A rod inside a toy figure links a lever below to a throwing arm's tail above. It pushes up slowly and pulls down fast, with up to 2.5 N.

Heights are from the lever's stud at rest. The stud is 3.5 mm in diameter, 8.5 mm in front of the rod's axis; it rises up to 7.8 mm and moves 5.8 mm rearward as it does. The tail lies left to right and is 3.8 mm thick. Its round tip, 5 mm in diameter, rests 58.6 mm up and 0.8 mm left of the axis, and swings on a 10 mm radius. Two square guides of 4.6 mm hold the rod: one from −25 to −9 mm, one from +75 to +78 mm. Beside the stud there is room from 4.9 mm left to 2.3 mm right of the axis. Dry, up to 60 strokes a minute; we make 100 a year.

Both joints must work in two directions and still let their partners slide sideways. At the foot, a bracket reaches forward over the stud. Its notch is 10 mm long, to let the stud sweep its 5.8 mm. The stud pushes on the notch's roof and pulls on a 2 mm steel cross pin below. The slope at the notch's lower rear edge starts 2.2 mm below the middle of a stud that lies on the roof. With the slope 0.7 mm higher, the stud would meet it above about 7.2 mm of rise, and at 7.8 mm they would overlap by 0.15 mm with the stud on the roof, or 0.35 mm with it on the pin. Where it is, it clears the stud by 0.4 mm and 0.2 mm, which just covers the rod's play in its guides. It nicks the mouth of the pin's hole, which still holds the pin. At the head, the tail passes through a closed eye 4.4 mm wide; the eye's floor pushes it up and a second cross pin pulls it down.

The rod is 4 mm square and 102 mm long, with 0.3 mm of play on each side in its guides. The offset stud tilts it with 2.5 × 8.5 = 21 N mm, but over the 84 mm between the guides that is only 0.25 N of side force.

I print it flat in solid PLA. The pull then runs along the layers, also in the 2.3 mm rims around eye and notch.

The model, in FreeCAD:

```python
"""Pushrod. . Origin on its axis, level with the lever's stud. The notch at its foot and the closed eye at its head push; an ISO 2338 cross pin in each pulls."""

import FreeCAD as App
import Part
from FreeCAD import Vector
from math import asin, atan2, cos, degrees, dist, radians, sin, sqrt

play = 0.3  # each side of what slides, and endways on what turns
slot_play = 0.25  # across a slot that drives both ways
glue = 0.1  # each side of a glued spigot, and on the diameter of a glued pin
lead_in = 0.4
rib_b = -17
lever_y = 22
lever_z = 39
stud_y = -3.5
stud_z = 52
stud_d = 3.5
rod_t = 4
rod_w = 4
rod_rim = 2.3
rod_foot = 29
rod_top = 131
rod_pin_d = 2
foot_pin_l = 14
elf_y = 5
shoulder_x, shoulder_z, swing = -29.5, 114, 40
full_swing = 46
tail_r = 10
tail_t = 3.8
tail_tip_d = 5
rod_x = rib_b - play - rod_t / 2


def polar(r, angle, centre=(0, 0)):
    return centre[0] + r * cos(radians(angle)), centre[1] + r * sin(radians(angle))


def turned(point, angle, centre=(0, 0)):
    """The point after a clockwise turn about the centre."""
    return polar(dist(point, centre), bearing(centre, point) - angle, centre)


def bearing(start, end):
    return degrees(atan2(end[1] - start[1], end[0] - start[0]))


def plate(points):
    """A plate as thick as the rod, from its outline seen from the right: y across, z up."""
    outline = [Vector(-rod_t / 2, y, z) for y, z in points]
    return Part.Face(Part.makePolygon(outline + outline[:1])).extrude(Vector(rod_t, 0, 0))


def block(width, height, z):
    """A block as thick as the rod, centred on its axis and standing on z."""
    return Part.makeBox(rod_t, width, height, Vector(-rod_t / 2, -width / 2, z))


lever_at = (lever_y, lever_z)
rod_stroke = 2 * tail_r * sin(radians(swing / 2))
full_stroke = rod_stroke / 2 + tail_r * sin(radians(full_swing - swing / 2))
tail_tip = polar(tail_r, -swing / 2, (shoulder_x, shoulder_z))
foot_pin_z = stud_z - (stud_d + rod_pin_d) / 2 - slot_play
head_pin_z = tail_tip[1] + sqrt(((tail_tip_d + rod_pin_d) / 2) ** 2 - (rod_x - tail_tip[0]) ** 2)
stud_at = (stud_y, stud_z)
stud_r = dist(stud_at, lever_at)
full_lever = degrees(asin((stud_z + full_stroke - lever_z) / stud_r) - asin((stud_z - lever_z) / stud_r))

near, far = stud_y - stud_d / 2 - play - elf_y, turned(stud_at, full_lever, lever_at)[0] + stud_d / 2 + play - elf_y
low, seat, gap = foot_pin_z - 2.5 - stud_z, tail_tip[1] - tail_tip_d / 2 - slot_play - stud_z, tail_t + 2 * play

rod = block(rod_w, rod_top - rod_foot, rod_foot - stud_z)
rod = rod.fuse(plate([(0, low), (0, stud_d + 2 * rod_rim), (near - rod_rim, stud_d / 2 + rod_rim), (near - rod_rim, low)]))
# The notch's lower rear slope clears the stud at the end of its sweep, also when the stud lies on the pin
rod = rod.cut(plate([(near, low), (-rod_w / 2, low), (-rod_w / 2, low + 3.3), (far, low + 4.3), (far, stud_d / 2), (near, stud_d / 2)]))
eye = block(gap + 2 * rod_rim, head_pin_z - stud_z - seat + 2 * rod_rim + 1, seat - rod_rim)
eye = eye.makeFillet(1.5, [e for e in eye.Edges if e.BoundBox.XLength > rod_t / 2])
rod = rod.fuse(eye)
rod = rod.cut(block(gap, head_pin_z - stud_z - seat + rod_pin_d / 2, seat)).removeSplitter()

ends = sorted(rod.Faces, key=lambda f: f.CenterOfMass.z)
rod = rod.makeChamfer(2 * lead_in, ends[0].Edges + ends[-1].Edges)

for z in (foot_pin_z - stud_z, head_pin_z - stud_z):
    rod = rod.cut(Part.makeCylinder((rod_pin_d + glue) / 2, 2 * foot_pin_l, Vector(0, -foot_pin_l, z), Vector(0, 1, 0)))

result = rod.removeSplitter()
Part.show(result)
```
